- A moving lens in a disc pickup hangs on four thin wires. This block is the fixed end of that suspension, and must let the wires be damped.
- Datum: centre line of the wires; x across, z up, wires along y. Sizes in mm.
- Wires: 0.1 in diameter, at x 3.45 and -3.45, z 0.6 and -0.6. They are soldered to a board that is glued on the block's rear face, and bend freely from there. The lens moves up to 0.6, 10 ahead of the board.
- A soft gel, poured and cured by light, must surround each wire over 3 of its length.
- Base plate (above the wires) and cover (below): 3.89 apart. The base has a slot 7.14 wide, in sheet of 0.61; the cover one 2.14 wide, in sheet of 0.3. Both slots are open at the rear and stop a key 3 ahead of the board. All are glued.
- Stiff and steady up to 60 °C.
- Make 500,000 a year.

The wires must touch only gel, so they pass through two open pockets, one for each pair. A pocket measures 1.2 x 2.3 mm and leaves 0.5 mm or more round each wire. At the block's front, 3 mm from the board, a wire moves only about a fifth of the lens's 0.6 mm, or 0.13 mm. It can't reach a wall.

The block is 3 mm long, to suit the gel, and fills the 3.89 mm between base and cover. A 7 mm key enters the base by 0.5 mm and a 2 mm key enters the cover's slot. They place all three pieces without a jig.

I choose PPS with 40% glass because it holds its shape when warm. A 4 x 2 mm opening through the middle keeps the walls between and beside the openings at 0.8 to 0.95 mm. Only at the keys are they thicker, up to 1.45 mm. Everything runs in one direction, so the mould needs no slides.

CAD program (FreeCAD, mm):

```python
"""Wire block. Its z axis lies along the wires, from the rear face toward the lens, and y points up. The wires pass freely through two pockets of gel. The upper key locates it in the yoke, which is the base plate, and the lower one locates the cover."""

import FreeCAD as App
import Part
from FreeCAD import Vector

COVER_T = 0.3
YOKE_T = 0.61
YOKE_W = 10
ACTUATOR_H = 4.5
KEY_WS = (7, 2)
HOLDER_W = 6
HAIR_D = 0.1
BLOCK_YS = (8, 11)
GEL = (1.2, 2.3)
TERMINAL_T = 0.4
HAIR_X = (HOLDER_W + HAIR_D) / 2 + TERMINAL_T

height = ACTUATOR_H - YOKE_T
length = BLOCK_YS[1] - BLOCK_YS[0]
key_ys = (height / 2 + 0.5, -height / 2 - COVER_T)


def rounded_block(w, h, r):
    block = Part.makeBox(w, h, length, Vector(-w / 2, -h / 2, 0))
    upright = [e for e in block.Edges if e.BoundBox.ZLength > length / 2]
    return block.makeFillet(r, upright)


window_cut = rounded_block(4, 2, 0.4)
pocket_cut = rounded_block(*GEL, 0.3)

body = Part.makeBox(YOKE_W, height, length, Vector(-YOKE_W / 2, -height / 2, 0))
upper_key = Part.makeBox(KEY_WS[0], key_ys[0], length, Vector(-KEY_WS[0] / 2, 0, 0))
lower_key = Part.makeBox(
    KEY_WS[1], -key_ys[1], length, Vector(-KEY_WS[1] / 2, key_ys[1], 0)
)
body = body.multiFuse([upper_key, lower_key]).removeSplitter()

result = (
    body.cut(window_cut)
    .cut(pocket_cut.translated(Vector(-HAIR_X, 0, 0)))
    .cut(pocket_cut.translated(Vector(HAIR_X, 0, 0)))
)
Part.show(result)
```
